This upright divides the lower part of a chest: two drawers to its left, a cupboard to its right. It stands between two level panels 348 mm apart. Heights below are from the lower panel, depths from the case front.

- Both panels are bored for 8 × 32 dowels, 12 mm of each in their faces, at depths 37.5, 165.5 and 293.5.
- An 18 mm shelf butts against the left face, centred at height 174, with dowels at the same depths. It brings up to 240 N.
- Two drawer tracks go on the left face at heights 82.5 and 265.5, with 3.5 × 15 screws at depths 41, 105 and 265.
- A magnetic catch goes on the right face at height 174, depth 30, with two such screws 32 mm apart, one above the other.
- Track and catch flanges are 2 mm thick.
- A 6 mm solid strip covers the front edge. The back panel starts at depth 325.

Up to 700 N presses down from above. Indoor use, 2,000 a year.

Compression hardly matters here: below the shelf, 700 + 240 N on 319 × 18 mm is 0.16 MPa. The thickness comes from the holes. An 18 mm board leaves 5 mm of wood behind a 13 mm dowel hole, and 5 mm on either side of an 8 mm hole in its end.

The shelf's dowels and the catch's screws come from opposite faces at nearly the same spot, and their depths of 13 and 14 mm add up to more than the board. The screws pass 16 mm above and below the dowel's height, so they miss it. The shelf hangs on three dowels: 240 / (3 × 50 mm²) = 1.6 MPa in shear.

I use oak-veneered plywood, 348 × 319 mm, sawn, bored on both faces and in the ends, then lacquered. All screw pilots are 2.5 mm wide and 14 mm deep, for the 13 mm of screw left beyond the fittings' flanges.

The part in CadQuery (millimetres):

```python
"""Door upright, lying on its side: x is the height above the lower panel plus 9 mm, y the depth from the case front.
Its left face looks toward +z."""

import cadquery as cq

DEPTH, HEIGHT = 350, 820
RISE = 70  # floor to case
BOARD = 18  # case and doors are oak-veneered plywood, the drawers' fronts solid oak
SPAN_Z = HEIGHT - RISE - BOARD
ROW = SPAN_Z / 4
LIP = 6  # solid lipping on the front edges
GAP = 2  # round each front
SPARE = 1
BACK_T = 25  # MDF; its weight balances the open drawers
INSIDE = DEPTH - BACK_T
MIDDLE = (LIP + INSIDE) / 2
PITCH = 32  # System 32 boring
PAIR = (-PITCH / 2, PITCH / 2)
DOWEL_D, DOWEL_L, DOWEL_IN = 8, 32, 12  # the last is its length in a board's face
DOWEL_Y = [MIDDLE + k * PITCH for k in (-4, 0, 4)]
PILOT_D = 2.5
SCREW_IN = 13  # a screw's length in a board's face
SLIDE_Y = BOARD + GAP
SLIDE_HOLES = [SLIDE_Y + 37 + k * PITCH for k in (0, 2, 7)]  # System 32
OFFSET_HOLES = [y - PITCH / 2 for y in SLIDE_HOLES]  # a drawer's right track is screwed 16 mm further forward than its left one
EAR_T = 2
CATCH_BODY = (22, 20, 18)
CATCH_Y = BOARD + EAR_T + CATCH_BODY[1] / 2
UPPER = BOARD / 2
LOWER = -BOARD / 2
SPAN = 2 * ROW

start, end = BOARD / 2, SPAN - BOARD / 2
upper_face = cq.Workplane("XY", origin=(0, 0, UPPER))
lower_face = cq.Workplane("XY", origin=(0, 0, LOWER))
start_face = cq.Workplane("YZ", origin=(start, 0, 0))
end_face = cq.Workplane("YZ", origin=(end, 0, 0))

# A board between two level panels, dowelled to both
upright = cq.Workplane("XY", origin=(start, LIP, LOWER)).box(
    end - start, INSIDE - LIP, BOARD, centered=False
)
for face, depth in ((start_face, DOWEL_L - DOWEL_IN + SPARE), (end_face, -(DOWEL_L - DOWEL_IN + SPARE))):
    upright = (
        upright.copyWorkplane(face)
        .pushPoints([(y, 0) for y in DOWEL_Y])
        .circle(DOWEL_D / 2)
        .cutBlind(depth)
    )

# Dowel holes for the shelf on the left face
upright = (
    upright.copyWorkplane(upper_face)
    .pushPoints([(ROW, y) for y in DOWEL_Y])
    .circle(DOWEL_D / 2)
    .cutBlind(-(DOWEL_IN + SPARE))
)

# Catch pilots
upright = (
    upright.copyWorkplane(lower_face)
    .pushPoints([(ROW + ear, CATCH_Y) for ear in PAIR])
    .circle(PILOT_D / 2)
    .cutBlind(SCREW_IN + SPARE)
)

# Track pilots
upright = (
    upright.copyWorkplane(upper_face)
    .pushPoints([((row + 0.5) * ROW, y) for row in (0, 1) for y in OFFSET_HOLES])
    .circle(PILOT_D / 2)
    .cutBlind(-(SCREW_IN + SPARE))
)

result = upright
```
